At each front corner of a welding positioner's base, the open end of a channel beam needs stiffening and a place to hook a shackle for lashing or dragging the machine. The channel is 140 mm high and 60 mm deep with 8 mm walls, which leaves 124 mm between the flanges and 52 mm from the web to the flange edges; its open side faces outwards. The machine weighs 1,650 kg, so allow 8 kN sideways at each corner, with a shackle pin of up to 19 mm. We need 80 a year, for indoor use.

The part must tie two flanges and the web together and offer an eye, so one flat plate across the channel does both. It is laser-cut from 8 mm S355, the same thickness as the channel walls it is welded to.

It measures 52 by 123 mm: flush with the flange edges, with 1 mm to spare in height so that it slips in before welding. The 20 mm hole takes the shackle pin. It lies on the middle of the width, which leaves 16 mm of steel on the open side. Tearing out there shears 2 × 16 × 8 = 256 mm², so 8 kN gives about 31 N/mm². The hole sits 25 mm below mid-height, so the pull stays low on the base, and still has 26.5 mm of steel beneath it.

CAD program (CadQuery, mm):

```python
"""Corner rib."""

import cadquery as cq

WEB = 8
BEAM_H, BEAM_W, BEAM_T = 140, 60, 8
WEB_H = BEAM_H - 2 * BEAM_T - 1  # what is welded in between a beam's flanges
CORNER_HOLE, CORNER_HOLE_DOWN = 20, 25  # for a shackle

rib = (
    cq.Workplane("XY")
    .rect(BEAM_W - BEAM_T, WEB_H)
    .extrude(WEB)
    .moveTo(0, -CORNER_HOLE_DOWN)
    .circle(CORNER_HOLE / 2)
    .cutThruAll()
)

result = rib
```
